A pit furnace's round casing holds its lining and carries its retort. Datum: furnace axis and shop floor (z).
- It stands on a floor plate 1993.65 mm across, top at z 107.9, and ends at z 1640.
- The lining reaches radius 992 mm.
- A ledge inside the top, 1987 mm across, brings 26.5 kN.
- Lifting lugs at 90° and 270° bring 23 kN each, 34 mm outside the wall; inside, a 9.5 mm rib backs each from z 1400 up to the ledge. A lift stand at 180° brings 9.9 kN m.
- Air enters by a 100 mm square tube (210°, z 287) and leaves by a 101.6 mm pipe (30°, z 1508).
- Six pairs of 25 mm ceramic tubes pass through, 59.35 mm either side of 105° and 120° in turn, from z 371.9 upward every 184 mm. They tilt as the lining rises 4 mm.
- Three probe sockets have 19.9 mm pilots: 90° at z 617.9 and 985.9, 75° at z 1169.9.
- 25 a year.

The casing must carry weight, take local pulls and let pipes and leads through. I roll it from one S235 plate, 6.35 mm thick, and close it with an upright weld. Outside diameter is 2000 mm, which leaves 1.65 mm round the lining.

Weight hardly loads it: 26,500 N / (π × 1994 × 6.35) = 0.7 MPa. The thickness is for the lugs and the lift stand, which pull on small areas.

The lower edge overhangs the floor plate by half the wall, leaving a corner for the weld.

The two air openings are 0.3 mm larger than their tubes and are cut after rolling: cut in the flat plate, they would close by 0.3 mm at the inner face and stop the tubes. The small holes are drilled after rolling too, because girth and roundness stray. Those for the leads are 36 mm, centred 1.5 mm above the tubes, which leaves 4 mm below and 7 mm above for tilting. Probe holes are 20 mm, to centre the sockets. The casing is painted.

CAD program (CadQuery, mm):

```python
"""Shell; z = 0 is its lower edge, 107.94 above the shop floor."""

import cadquery as cq

T6 = 6.35
T8 = 7.94
FIT_UP = 0.3  # play on a cut, drawn or turned diameter that is welded
BASE_H = 100
SHELL_D, SHELL_H = 2000, 1540
SHELL_R, SHELL_BORE, SHELL_Z, DECK_Z = SHELL_D / 2, SHELL_D - 2 * T6, BASE_H + T8, BASE_H + SHELL_H
OUTLET_AZ = 30
OUTLET_Z = 1508
OUTLET_D = 101.6
INLET_AZ = OUTLET_AZ + 180
INLET_Z = 287
INLET_SIDE = 100
BRICKS = 12
BRICK_ANGLE = 360 / BRICKS
BOARD_T = 50
COURSE_H = 184
COURSES = 7
LINING_Z = SHELL_Z + BOARD_T
TERMINAL_AZ, PROBE_AZ, PROBE_COURSES = 120, 90, (2, 4, 5)  # in even courses; odd ones lie half a brick back
SOCKET_PILOT = 20
RIBBON_T = 1.3
WAVE_PITCH = 18
WAVE_LEGS = 18
END_LEGS = 6
WAVE_EDGE = (WAVE_LEGS - 1) * WAVE_PITCH / 2
LEAD_Z = 30
LEAD_FLAT = 3
LEAD_Y = WAVE_EDGE - (END_LEGS - 1) * WAVE_PITCH - RIBBON_T / 2 - LEAD_FLAT
LEAD_TUBE_D = 25
LEAD_HOLE, LEAD_WAY = 28, 36  # a tube lies in the hot-face brick and tilts as that rises 4, in wider holes of backing, stave and shell
LEAD_HOLE_Z = LEAD_Z + (LEAD_HOLE - LEAD_TUBE_D) / 2


def outward(azimuth, r, z, aside=0):
    """A place on a wall, whose z points away from the axis and whose x points down."""
    turn = cq.Location((0, 0, 0), (0, 0, 1), azimuth)
    return cq.Plane(turn * cq.Location((r, aside, z)) * cq.Location((0, 0, 0), (0, 1, 0), 90))


def drill_at(body, d, places, depth):
    for place in places:
        body = body.cut(cq.Workplane(place).circle(d / 2).extrude(depth))
    return body


def course_z(course):
    return LINING_Z + course * COURSE_H


def course_az(course, azimuth):
    return azimuth - course % 2 * BRICK_ANGLE / 2


HEATED = range(1, COURSES)


def lead_places(r, z=LEAD_Z):
    return [outward(course_az(c, TERMINAL_AZ), r, course_z(c) + z, side * LEAD_Y) for c in HEATED for side in (-1, 1)]


def probe_places(r):
    return [outward(course_az(c, PROBE_AZ), r, course_z(c) + COURSE_H / 2) for c in PROBE_COURSES]


start, depth = SHELL_R - 20, 30
part = (
    cq.Workplane("XY", origin=(0, 0, SHELL_Z))
    .circle(SHELL_D / 2)
    .circle(SHELL_BORE / 2)
    .extrude(DECK_Z - SHELL_Z)
)
part = drill_at(part, OUTLET_D + FIT_UP, [outward(OUTLET_AZ, start, OUTLET_Z)], depth)
part = drill_at(part, LEAD_WAY, lead_places(start, LEAD_HOLE_Z), depth)
part = drill_at(part, SOCKET_PILOT, probe_places(start), depth)
part = part.cut(
    cq.Workplane(outward(INLET_AZ, start, INLET_Z))
    .rect(INLET_SIDE + FIT_UP, INLET_SIDE + FIT_UP)
    .extrude(depth)
)

result = part.translate((0, 0, -SHELL_Z))
```
